Two parallel links carry the probe head of a benchtop pH meter, and this is the upper one, with 145 mm between its elbow and head pivots and a travel from 76 degrees above horizontal to 11 below. At the elbow it sits between cheeks 22 mm apart on an M4 screw that squeezes it with 70 N through two fibre washers (20 mm across, 6.7 bore, 0.5 thick, friction 0.28), and this must hold 280 N mm; stop shoulders inside the cheeks, 3 mm wide, face rearward 7.5 mm ahead of the pivot and 14 to 18 mm below it. The head's fork is 21.6 mm wide with a 2.5 mm pin, the lower link (19 mm wide, 6 deep) has its pivots 11.3 mm ahead and 9.3 below, and at the bottom it presses up along this part with about 70 N; two 2.5 mm cables must be held near mid-length, and 6,000 are made a year.

Friction at one end, two stops and a bending load shape this link. It is moulded in ABS as a channel open below, 21 mm wide and 8 deep with 2.5 mm walls.

- The hub's faces are 20 mm across, so the whole washer works: 2 x 70 N x 0.28 x 7.2 mm mean radius = 280 N mm. Pilots 0.35 mm high centre the 0.5 mm washers and stay clear of the cheeks.
- The depth sets the lower stop. At 11 degrees below horizontal the pivot lines are 7 mm apart, which is 4 + 3 mm of half depths, so the links' side walls meet.
- Two teeth on the hub meet the shoulders at 76 degrees.
- Cables enter a 13 x 30 mm window through a 2.5 mm gap between two tabs, and lie under the tabs. The section left there has a modulus of 59 mm³, so 70 N spread evenly gives 70 x 145 / 8 / 59 = 22 MPa.

CAD program (CadQuery, mm):

```python
"""Upper link."""

import math

import cadquery as cq

LINK_LEN = 145
LINK_WALL = 2.5
LINK_W = 21
LINK_R = 4
LINK_HUB_R, WASHER_T, WASHER_BORE = 10, 0.5, 6.7  # friction faces
TOP_ANGLE = 76
STOP_Y = -7.5
STOP_Z = -17.5
LINK_WINDOW, LINK_WINDOW_Y = (13, 30), -71
PIN_RUN = 2.6
SCREW_RUN = 4.2
CABLE_D = 2.5


def link_room(width, r):
    """A link's channel; its web lies above the pivots."""
    w, length, depth = width - 2 * LINK_WALL, LINK_LEN - 2 * r, 10
    spread = 2 * depth * math.tan(math.radians(1))
    return (
        cq.Workplane("XY", origin=(0, -LINK_LEN / 2, r - LINK_WALL))
        .rect(w, length)
        .workplane(offset=-depth)
        .rect(w + spread, length + spread)
        .loft(ruled=True)
    )


def link_bar(width, r):
    return (
        cq.Workplane("YZ", origin=(-width / 2, -LINK_LEN / 2, 0))
        .slot2D(LINK_LEN + 2 * r, 2 * r)
        .extrude(width)
        .faces("|X")
        .edges()
        .fillet(0.5)
    )


half, reach = LINK_W / 2, 2 * LINK_HUB_R
plate = (  # friction faces, drafted inside
    cq.Workplane("XZ")
    .polyline([(0, half), (reach, half), (reach, half - 2.3), (0, half - 2.7)])
    .close()
    .revolve(360, (0, 0, 0), (0, 1, 0))
)
stop = (
    cq.Workplane("YZ")
    .polyline([(STOP_Y, 0), (STOP_Y, STOP_Z), (STOP_Y + 5, STOP_Z), (LINK_HUB_R - 0.2, 0)])
    .close()
    .extrude(LINK_W, both=True)
    .rotate((0, 0, 0), (1, 0, 0), TOP_ANGLE)
)
hub = cq.Workplane("YZ").circle(LINK_HUB_R).extrude(LINK_W, both=True).union(stop)

# pilots that centre the friction washers
pilot = (
    cq.Workplane("XY", origin=(0, 0, half))
    .circle((WASHER_BORE - 0.2) / 2)
    .extrude(WASHER_T - 0.15)
)

link = link_bar(LINK_W, LINK_R).cut(link_room(LINK_W, LINK_R))
for turn in (-90, 90):
    link = link.union(hub.intersect(plate.rotate((0, 0, 0), (0, 1, 0), turn)))
    link = link.union(pilot.rotate((0, 0, 0), (0, 1, 0), turn))

# cable window with two tabs
window = (
    cq.Sketch()
    .rect(*LINK_WINDOW)
    .vertices()
    .fillet(1.5)
    .reset()
    .rect(LINK_WINDOW[0], 6, mode="s")
    .rect(CABLE_D, 6)
    .clean()
)
link = link.cut(
    cq.Workplane("XY", origin=(0, LINK_WINDOW_Y, 0)).placeSketch(window).extrude(LINK_R)
)

cross_holes = (
    cq.Workplane("YZ")
    .circle(SCREW_RUN / 2)
    .moveTo(-LINK_LEN, 0)
    .circle(PIN_RUN / 2)
    .extrude(LINK_W, both=True)
)

result = link.cut(cross_holes)
```
